An exoskeleton's leg runs outside the wearer's thigh. This piece hangs from the leg's upper fork and carries the cuff that holds the thigh.

Datum: the axis of the fork's hinge pin, on the fork's inner face. y points back, z up.

- Fork: flat face from z = −19 to −52, four M6 threads at y ±11, z −26 and −45.
- Cuff: four M5 screws at y ±15, z −100 and −136, put in from the wearer's side, with 10 mm spacer sleeves against this piece.
- Load: the hip's drive peaks at up to 189 N m, depending on its angle. They reach the thigh 190 mm below the hip, as 995 N forward or back at z = −118. The thigh's middle lies 85 mm inward of this piece.
- A soft pad is glued over the upper part.
- It must fit either leg.
- Quantity: 140 a year.

The two screw patterns lie in parallel planes, so a flat plate joins them. It is 44 mm wide at the cuff and tapers to 36 mm at the top of the fork's face.

Forward and back the plate stands on edge and hardly notices the load: 995 N × 73 mm over the section at the lower fork screws gives about 57 MPa. Twist is what sets the thickness. The thigh pushes 85 mm to one side, which makes 85 N m, and in a 44 × 6.35 mm section that is about 155 MPa of shear. A 3 mm plate would see some 670 MPa and yield, even in 7075-T6.

The same 6.35 mm gives the M5 threads more than one diameter of length, so the cuff needs no nuts on the far side. The outline is symmetrical and all holes go through, so one part fits both legs. It is laser-cut, then drilled and tapped in a jig.

The part in CadQuery (millimetres):

```python
"""Thigh bracket, drawn lying flat: X is the brief's y and Y is its z. The face at Z = 0 is the wearer's side, the one at Z = 6.35 lies on the fork."""

import cadquery as cq

BRACKET_T, BRACKET_SCREWS = 6.35, [(y, z) for y in (-11, 11) for z in (-26, -45)]
CUFF_Z = -118
CUFF_SCREWS = [(y, z) for y in (-15, 15) for z in (-18, 18)]
CLEAR = {3: 3.4, 4: 4.5, 5: 5.5, 6: 6.6, 8: 9}

CUFF_TAPS = [(y, CUFF_Z + z) for y, z in CUFF_SCREWS]

outline = (
    cq.Sketch()
    .polygon([
        (22, CUFF_Z - 26), (22, -60), (18, -19),
        (-18, -19), (-22, -60), (-22, CUFF_Z - 26),
        (22, CUFF_Z - 26),
    ])
    .vertices("<Y").fillet(8)
    .reset()
    .vertices(cq.selectors.BoxSelector((-23, -61, -1), (23, -59, 1))).fillet(20)
    .reset()
    .vertices(">Y").fillet(6)
    .reset()
)

part = (
    cq.Workplane("XY")
    .placeSketch(outline)
    .extrude(BRACKET_T)
    .faces(">Z").workplane(origin=(0, 0, 0))
    .pushPoints(BRACKET_SCREWS).hole(CLEAR[6])
    .faces(">Z").workplane(origin=(0, 0, 0))
    .pushPoints(CUFF_TAPS).hole(5)
)

result = part
```
